- Job: the fixed sealing face of a gas pressure regulator, which must close tight without rubber.
- Measure heights from the floor of its pocket in the steel body.
- Pocket: 8 mm diameter, with a 6 mm opening in the floor. A 0.5 mm thick wall round it ends at 2.7 mm.
- Poppet: comes from below with a 45° cone, 2.8 mm across at floor level when shut and fully round only up to 3.6 mm. Its 1.5 mm stem passes up through the seat. It opens by 0.25 mm.
- Forces: 16 N from the poppet's spring, plus supply gas at up to 10.3 bar from below, with as little as vacuum above.
- The diaphragm that balances the valve feels outlet gas on 160 mm².
- Dry nitrogen or argon, −10 to 60 °C, no grease.
- Quantity: 1,000 a year.

With rubber excluded, a steel cone needs a plastic that yields slightly at the sealing line. PCTFE does that and gives off little into pure gas. The ring is turned from rod.

The 2.8 mm bore keeps its lower edge sharp, because the cone closes on that edge. Shut, it carries at most 16 N plus 1.13 MPa × 6.2 mm² = 7.0 N. The small bore also steadies the outlet: a 1 bar change in supply shifts it by only 6.2 / 160 = 0.04 bar. Around the stem 4.4 mm² stays free, against about 1.5 mm² at the lifted cone, so the bore is not the throttle.

Gas and spring try to push the seat out with about 32 + 16 = 48 N. The outside is 8.06 mm for a light press in the pocket. At 2.5 mm high, the seat leaves 0.2 mm of wall to fold over its 0.3 mm chamfer.

The model, in build123d:

```python
"""Regulator seat."""

from build123d import *

ON_FLOOR = (Align.CENTER, Align.CENTER, Align.MIN)
EDGE = 0.3
GRIP = 0.06
REG_SEAT_D = 8
REG_SEAT_H = 2.5
REG_SEAT_BORE = 2.8


def steps(*rows, start=0, mode=Mode.ADD):
    """Diameters along z, each given with the height at which it ends."""
    for d, end in rows:
        with Locations((0, 0, start)):
            Cylinder(d / 2, end - start, align=ON_FLOOR, mode=mode)
        start = end


def bores(*rows, start=0):
    steps(*rows, start=start, mode=Mode.SUBTRACT)


def circles(piece, *places):
    """The round edges at these diameters and heights."""
    return [e for e in piece.edges().filter_by(GeomType.CIRCLE) for d, z in places
            if abs(e.radius - d / 2) < 1e-4 and (e.arc_center - Vector(0, 0, z)).length < 1e-4]


d = REG_SEAT_D
bore = REG_SEAT_BORE
height = REG_SEAT_H
bevel = EDGE

with BuildPart() as p:
    steps((d + GRIP, height))
    bores((bore, height))
    chamfer(circles(p, (d + GRIP, height)), bevel)
    chamfer(circles(p, (d + GRIP, 0)), EDGE)

result = p.part
```
